- Keeps a crawler's cable from bending where it enters its plug. The straight pull is taken elsewhere, ahead of this piece.
- Measured from the cable's axis and from the flat rear face of the post that carries the bracket.
- Post: two M4 x 25 screws come through it, 19 mm either side, 10.5 below the axis, and stand out 7.5 mm.
- Cable boot: rubber, 21 mm across.
- Clamping saddle, from above: feet 3 mm thick, 1 mm below the axis at their undersides, with M3 x 8 screws 17 mm either side, 21.5 and 30.5 mm behind the post.
- Sideways or vertical tug: up to 100 N, 44 mm behind the post.
- It travels in a 100 mm pipe whose axis is 20 mm below the cable's.
- Wet; 4 a year.

A tug of 100 N at 44 mm is 4.4 N m on the post's two screws. The worst case is a downward one, which tips the bracket about its lower edge, 8.5 mm below the screws: 4400 / 8.5 = 518 N, or 259 N a screw. That is 30 N/mm² in an M4, so a plain block does.

I mill it from 304, 52 mm wide, 18 mm high and 44 mm long. A 21 mm cradle runs along its top. As the top face lies 1 mm below the cable's axis, the cradle is just under a half round, and the boot drops in from above.

The front face has two blind M4 threads. The saddle's four M3 threads run through 5.5 mm of metal into windows milled in both flanks, so they can be tapped right through, and their screws engage 5 mm. The windows, 25 x 8.5 mm and 13 mm deep, also take out about 43 g. They leave 4 mm to the cradle.

CAD program (FreeCAD, mm):

```python
"""Tether bracket, with z up and y running aft: the cable's axis lies at x = 0, z = 68.5, and the post's rear face at y = 190."""

from math import radians, tan

import FreeCAD as App
import Part
from FreeCAD import Vector

RIGHT, LEFT = 1, -1
SIDES = (RIGHT, LEFT)
Y, Z = Vector(0, 1, 0), Vector(0, 0, 1)
PITCH = {1.6: 0.35, 2: 0.4, 2.5: 0.45, 3: 0.5, 4: 0.7}  # ISO 261 coarse
TAIL_Z = 68.5
POST_REAR = 190
BRACKET_REAR, BRACKET_HALF, BRACKET_Z = 234, 26, (49.5, 67.5)
BRACKET_WINDOW, BRACKET_BOLTS = (204, 229, 53.5, 62), [(-19, 58), (19, 58)]
SADDLE_SCREW_U = 17
SADDLE_SCREW_Y = (211.5, 220.5)
BOOT_D = 21


def drilled(shape, places, way, d, depth):
    for place in places:
        shape = shape.cut(Part.makeCylinder(d / 2, depth, Vector(*place), way))
    return shape


def tapped(shape, places, way, d, engaged):
    """Blind, for a screw that goes in so far."""
    thread, core = engaged + 1.75 * PITCH[d], d - PITCH[d]
    depth = thread + 1.75 * PITCH[d]
    shape = drilled(shape, places, way, d, thread)
    shape = drilled(shape, places, way, core, depth)
    for place in places:
        tip = Part.makeCone(core / 2, 0, core / 2 / tan(radians(70)), Vector(*place) + way * depth, way)
        shape = shape.cut(tip)
    return shape


SADDLE_SCREWS = [(way * SADDLE_SCREW_U, y) for way in SIDES for y in SADDLE_SCREW_Y]

bracket = Part.makeBox(
    2 * BRACKET_HALF, BRACKET_REAR - POST_REAR, BRACKET_Z[1] - BRACKET_Z[0],
    Vector(-BRACKET_HALF, POST_REAR, BRACKET_Z[0]),
)
rear_corners = [e for e in bracket.Edges if e.BoundBox.ZLength > 1 and e.CenterOfMass.y > BRACKET_REAR - 0.01]
bracket = bracket.makeFillet(2, rear_corners)
bracket = drilled(bracket, [(0, POST_REAR, TAIL_Z)], Y, BOOT_D, BRACKET_REAR - POST_REAR)

y0, y1, z0, z1 = BRACKET_WINDOW
for start in (-BRACKET_HALF, BRACKET_HALF - 13):
    window = Part.makeBox(13, y1 - y0, z1 - z0, Vector(start, y0, z0))
    window = window.makeFillet(2.2, [e for e in window.Edges if e.BoundBox.XLength > 1])
    bracket = bracket.cut(window)

bracket = tapped(bracket, [(u, POST_REAR, z) for u, z in BRACKET_BOLTS], Y, 4, 7.5)
bracket = drilled(bracket, [(u, y, BRACKET_Z[1]) for u, y in SADDLE_SCREWS], -Z, 3, BRACKET_Z[1] - z1)

result = bracket.removeSplitter()
Part.show(result)
```
